An inductive switch has to tell a robot's controller that the arm is fully raised, by reading a steel flag that rides up and down on the arm, and it needs a holder on the edge of the 20 mm thick deck that the arm passes through. The deck's edge has two M5 threads 24 mm apart at half its thickness; from there the switch's sensing face must lie 32 mm inward, facing the arm, and its underside 60 mm up, with the flag passing 3.5 mm beyond the sensing face. The switch is 34 x 18 x 10 mm and has two 3.4 mm holes on its centreline, 14 and 26 mm behind the sensing face; 120 are needed a year.

The switch has to stand above the deck and reach inward, so an angle does it: an upright on the deck's edge and a shelf under the switch. One bend in DC01 sheet makes both.

I choose 4 mm thickness for two reasons. It keeps a 68 mm tall holder stiff on a shaking carriage, and it takes M3 threads of eight turns directly in the shelf, so no nuts are needed where a spanner hardly reaches. The rear M3 hole's edge is only 2.5 mm from the start of the bend, which would pull a thread made in the flat sheet out of shape, so both M3 holes are drilled and tapped after bending, from above, where nothing stands in the drill's way. The model notes this at the holes.

The shelf reaches 30 mm inward and ends 2 mm short of the sensing face. The switch is then the part nearest the flag, and the steel shelf keeps 5.5 mm from it.

The part is 40 mm wide, which leaves 8 mm outside the centres of the two 5.5 mm holes for the M5 screws. It is small and sits in oily air, so zinc plating is enough.

The model, in build123d:

```python
"""Arm switch bracket. The origin lies on the deck's underside, 150 inward from its edge and midway between the two M5 threads; y points outward and z up."""

import math
from build123d import *

X, Y, Z = Vector(1, 0, 0), Vector(0, 1, 0), Vector(0, 0, 1)
CUT = Mode.SUBTRACT
CLEAR = {3: 3.4, 4: 4.5, 5: 5.5, 6: 6.6, 8: 9, 10: 11, 12: 13.5, 16: 17.5, 20: 22}
DECK_REAR = 150
SECOND_REAR = 110.5
ARM_DOG_Z = 75
ARM_DOG_T = 4
ARM_BRACKET_SCREWS = [(-12, 10), (12, 10)]


def on_y(y, pairs):
    return [Vector(x, y, z) for x, z in pairs]


def aim(at, way, across=None):
    """A place at `at` with its z along `way` and its x along `across`."""
    return Location(Plane(Vector(at), x_dir=across, z_dir=way))


def rods(points, way, d, length, mode=Mode.ADD):
    with Locations(*[aim(p, way) for p in points]):
        Cylinder(d / 2, length, align=(Align.CENTER, Align.CENTER, Align.MIN), mode=mode)


def holes(points, way, d, depth):
    rods(points, way, d, depth, CUT)


def outline(corners, plane=Plane.XY):
    """A sketch through corners (u, v) or (u, v, radius)."""
    with BuildSketch(plane) as sketch:
        turn = sum(a[0] * b[1] - b[0] * a[1] for a, b in zip(corners, corners[1:] + corners[:1]))
        Polygon(*[c[:2] for c in corners[:: 1 if turn > 0 else -1]], align=None)
        for corner in corners:
            if len(corner) > 2 and corner[2]:
                fillet(sketch.vertices().sort_by_distance((*corner[:2], 0))[0], corner[2])
    return sketch.sketch


def prism(axis, start, end, corners, mode=Mode.ADD):
    """An outline in (y, z), (x, z) or (x, y), extruded along x, y or z."""
    plane, way = {"x": (Plane.YZ.offset(start), X), "y": (Plane.XZ.offset(-start), Y), "z": (Plane.XY.offset(start), Z)}[axis]
    extrude(outline(corners, plane), amount=abs(end - start), dir=way * math.copysign(1, end - start), mode=mode)


def beside(path, t, closed=False):
    """The corners of a path, moved t to its left."""
    points, moved = [Vector(*p[:2]) for p in path], []
    for k, p in enumerate(points):
        legs = [(points[j % len(points)] - points[j - 1]).normalized() for j in (k, k + 1) if closed or 0 < j < len(points)]
        normals = [Z.cross(leg) for leg in legs]
        q = p + (normals[0] + normals[-1]) * (t / (1 + normals[0].dot(normals[-1])))
        moved.append((q.X, q.Y, legs[0].cross(legs[-1]).Z))
    return moved


def folded(axis, start, end, path, t, r):
    """Bent sheet: one face follows the path, the metal lies to its left, r is the inside radius."""
    other = beside(path, t)
    near = [(*p, 0 if abs(o[2]) < 1e-9 else r + t * (o[2] > 0)) for p, o in zip(path, other)]
    far = [(*o[:2], 0 if abs(o[2]) < 1e-9 else r + t * (o[2] < 0)) for o in other]
    prism(axis, start, end, near + far[::-1])


def placed(place, points):
    return [(place * Pos(p)).position for p in points]


SWITCH_HOLES = (14, 26)  # from the sensing face
ARM_SWITCHES = [aim((0, SECOND_REAR + ARM_DOG_T + 3.5, ARM_DOG_Z - 5), Z, Y), aim((215, DECK_REAR, -10), Y, Z)]  # the first is this bracket's switch; the second sits elsewhere and is not used here

top = ARM_SWITCHES[0].position
with BuildPart() as part:
    folded("x", -20, 20, [(top.Y + 2, top.Z - 4), (DECK_REAR, top.Z - 4), (DECK_REAR, 2)], 4, 2)
    holes(on_y(DECK_REAR, ARM_BRACKET_SCREWS), Y, CLEAR[5], 4)
    holes(placed(ARM_SWITCHES[0], [(a, 0, 0) for a in SWITCH_HOLES]), -Z, 3, 4)  # M3, both drilled and tapped after bending: the rear one's edge is 2.5 from the bend

result = part.part
```
